Plugs slide down a stainless chute under a thin strip that stops them from climbing over each other, and three small holders carry that strip, 360 a year. From the middle of the chute's floor, the strip is 8 mm wide, 2 mm thick and centred, with its top 8 mm up; the only fixing is an M4 thread in a 12 x 11 mm lug at one side, 19.8 mm from the middle, whose top is also 8 mm up. The strip must come off quickly to clear a jam, once a sensor that bridges it has been unscrewed, and a finger may push it up with 10 N.

Strip and lug end at the same height, so the holder can be flat: a tongue of 2 mm stainless sheet, laser cut and tumbled, with no bend. It is 12 mm wide like the lug and 28.3 mm long, from the lug's outer edge to 3 mm past the middle of the chute. There it lies on 7 of the strip's 8 mm and is welded to it.

One M4 screw holds it, through a 4.5 mm hole. The hole goes right through, in the middle of the 12 mm width and 19.8 mm from the middle of the chute, where the lug has its thread; without it the holder couldn't be screwed down at all. With the sensor and these three screws out, the strip lifts off in one piece with its holders, and the chute is open.

It hangs out from one side only. 10 N at 19.8 mm bends the weakest section, 7.5 mm of metal beside the hole, to 198 / 5 = 40 MPa, far below what stainless yields at. The corners are rounded to 1.5 mm for the fingers that clear the jam.

CAD program (CadQuery, mm):

```python
"""Chute bridge. Its origin lies 8 mm above the middle of the chute's floor, on top of the strip; y runs across the chute toward the lug."""

import cadquery as cq

SHEET = 2
PLUG = (12, 24, 4.5)  # USB type A shell, with its solder tails
INLET_WIDE = PLUG[1] + 0.6
CHUTE_LUG = (12, 11, 8)

LUG_Y = INLET_WIDE / 2 + SHEET + CHUTE_LUG[1] / 2
SCREW_HOLE = 4.5  # clears the M4 screw that enters the lug

y0, y1 = -3, LUG_Y + CHUTE_LUG[1] / 2

bridge = (
    cq.Workplane("XY")
    .center(0, (y0 + y1) / 2)
    .rect(CHUTE_LUG[0], y1 - y0)
    .extrude(SHEET)
    .edges("|Z")
    .fillet(1.5)
    .faces(">Z")
    .workplane(origin=(0, LUG_Y, SHEET))
    .hole(SCREW_HOLE)
)

result = bridge
```
